Two keyed hubs on a small robot's joints are each held on their shaft by an M6 screw in the shaft's end, and this washer passes the screw's clamping force to the hub. One hub has a 20 mm bore at the bottom of a recess 24.5 mm across and 10 mm deep, and the 6 mm high screw head must stay below its rim. The other ends in a plain neck, 24 mm outside with a 15 mm bore. Both shafts stop 0.3 mm short of the hub's face. It is used indoors, and the keys carry the torque. With two in each robot, 40 are needed a year.

One washer can serve both hubs if it suits the tighter one. At 24 mm across it drops into the 24.5 mm recess and matches the plain neck's outside. On the 20 mm bore, with its edge chamfered, it still has a seat about 1.5 mm wide, broken only by the keyway.

The recess limits the thickness: 10 mm less a 6 mm head leaves 4 mm. I take 3 mm, which keeps the head 1 mm below the rim. The shaft stops short, so the washer has to span the bore under the screw's pull, and a thin stamped washer would dish there.

It is a flat ring with a 6.6 mm hole, laser-cut from 304 sheet, which needs no coating.

The part in CadQuery (millimetres):

```python
"""End washer."""

import cadquery as cq

CLEAR = {2.5: 2.9, 3: 3.4, 4: 4.5, 5: 5.5, 6: 6.6}
WASHER_D = 24
WASHER_T = 3
d = WASHER_D
bore = CLEAR[6]
t = WASHER_T

result = cq.Workplane("XY").circle(d / 2).circle(bore / 2).extrude(t)
```
